The turning housing of a wheel-hub motor carries the tyre outside and the magnet ring inside. All positions run outward along the axle from the tyre's middle. The tyre has a 116 mm bore and sits from −25 to 25. A steel magnet ring, 100.08 mm outside and 94 inside, is pressed in from −17 to 23. A 6201 bearing (32 × 10) sits from 28.5 to 38.5 and goes in from the motor's side. A cover closes the inboard end at −25, with a spigot in the 100 mm bore and six M4 screws on a 54 mm radius. A fixed circuit board with its plug reaches out to 26, within a radius of 43. The wheel takes 12 N m and shocks of 230 N, gets as warm as 65 °C and runs over wet ground. Ten a year.

The magnet ring must run true to the bearing, because the motor's air gap depends on it, and the tyre must too, or the wheel would hop. So this is one turned piece of 6061, with those three seats cut in a single chucking.

The barrel is 8 mm thick, from the 100 mm bore to the tyre's 116. That leaves 2 mm of metal on each side of the cover's M4 threads. A flange of 122 mm stops the tyre outboard. Inside, the bore steps down to 95 mm at 23, which gives the ring a shoulder. The end wall starts at 28 and so clears the fixed plug by 2 mm.

The bearing's seat is 0.02 mm under size. Aluminium outgrows the steel by about 0.016 mm when 45 °C warmer, so a bearing of full size still grips at 65 °C, by 0.004 mm. But a standard 6201 may be 0.011 mm under 32; with the press fit alone it would then be 0.007 mm loose and could creep round in its seat. So the bearing is set in with retaining compound. A 1.5 mm lip with a 23 mm opening holds the bearing outboard. Nothing covers that opening, and an open 6201 would let water through to the motor, so the bearing is the sealed kind, 6201-2RS, which has the same size. Its seals also keep the compound away from the balls. The shell is left bare, so no coating alters its seats.

CAD program (FreeCAD, mm):

```python
"""Hub shell."""

import math
import FreeCAD as App
import Part
from FreeCAD import Vector

LEAD_IN = 0.5
PITCH = {2: 0.4, 2.5: 0.45, 3: 0.5, 4: 0.7, 5: 0.8, 6: 1, 10: 1.5}
THREAD_M4 = 9
RIM_R, RIM_HALF, FLANGE_R, FLANGE_Z = 58, 25, 61, 28
FACE_R, FACE_Z, BOSS_FOOT_R, BOSS_R, BOSS_Z, EYE_R = 45, 36, 23, 20, 40, 11.5
BORE_R = 50
RING_Z = (-17, 23)
ROOM_R = 47.5
ROOM_Z = 28
OUTER_BEARING, OUTER_BEARING_Z = (12, 32, 10), 28.5  # 6201-2RS, set in with retaining compound
BEARING_PRESS = 0.02
COVER_SCREW_R = 54
COVER_SCREWS_N = 6


def polar(radius, angle):
    return radius * math.cos(math.radians(angle)), radius * math.sin(math.radians(angle))


COVER_SCREWS = [Vector(*polar(COVER_SCREW_R, 360 * k / COVER_SCREWS_N), -RIM_HALF) for k in range(COVER_SCREWS_N)]


def spun(points, arc=360):
    """An outline of (radius, z) turned about z; a third number rounds that corner."""
    corners = [Vector(point[0], 0, point[1]) for point in points]
    starts, ends, arcs = [], [], []
    for i, (corner, point) in enumerate(zip(corners, points)):
        if len(point) < 3:
            starts.append(corner)
            ends.append(corner)
            arcs.append(None)
            continue
        radius = point[2]
        back = (corners[i - 1] - corner).normalize()
        ahead = (corners[(i + 1) % len(corners)] - corner).normalize()
        half = back.getAngle(ahead) / 2
        reach = radius / math.tan(half)
        start, end = corner + back * reach, corner + ahead * reach
        middle = corner + (back + ahead).normalize() * (radius / math.sin(half) - radius)
        starts.append(start)
        ends.append(end)
        arcs.append(Part.Arc(start, middle, end).toShape())
    edges = []
    for i in range(len(corners)):
        if arcs[i]:
            edges.append(arcs[i])
        edges.append(Part.LineSegment(ends[i], starts[(i + 1) % len(corners)]).toShape())
    return Part.Face(Part.Wire(edges)).revolve(Vector(0, 0, 0), Vector(0, 0, 1), arc)


def tap(shape, mouths, d, deep):
    """Blind tapped holes, going up: the thread so deep, the core hole 2.5 pitches further, then the drill's point."""
    core, bottom = (d - PITCH[d]) / 2, deep + 2.5 * PITCH[d]
    hole = spun([(0, 0), (d / 2, 0), (d / 2, deep), (core, deep), (core, bottom), (0, bottom + 0.6 * core)])
    return shape.cut([hole.translated(mouth) for mouth in mouths])


C = LEAD_IN
SHELL_SEAT_R = (OUTER_BEARING[1] - BEARING_PRESS) / 2
SHELL_OUTSIDE = [(RIM_R - 1, -RIM_HALF), (RIM_R, 1 - RIM_HALF), (RIM_R, RIM_HALF), (FLANGE_R, RIM_HALF), (FLANGE_R, FLANGE_Z - C)]
SHELL_FACE = [(FLANGE_R - C, FLANGE_Z), (FLANGE_R - 2.5, FLANGE_Z, 2), (FACE_R, FACE_Z, 4), (BOSS_FOOT_R, FACE_Z, 1), (BOSS_R, BOSS_Z, 4)]
SHELL_INSIDE = [(BORE_R + C, -RIM_HALF), (BORE_R, 1.5 - RIM_HALF), (BORE_R, RING_Z[1]), (ROOM_R, RING_Z[1]), (ROOM_R, ROOM_Z), (SHELL_SEAT_R + C, ROOM_Z), (SHELL_SEAT_R, ROOM_Z + C),
                (SHELL_SEAT_R, OUTER_BEARING_Z + OUTER_BEARING[2]), (EYE_R, OUTER_BEARING_Z + OUTER_BEARING[2]), (EYE_R, BOSS_Z)]

part = spun(SHELL_OUTSIDE + SHELL_FACE + SHELL_INSIDE[::-1])
part = tap(part, COVER_SCREWS, 4, THREAD_M4)

result = part
Part.show(result)
```
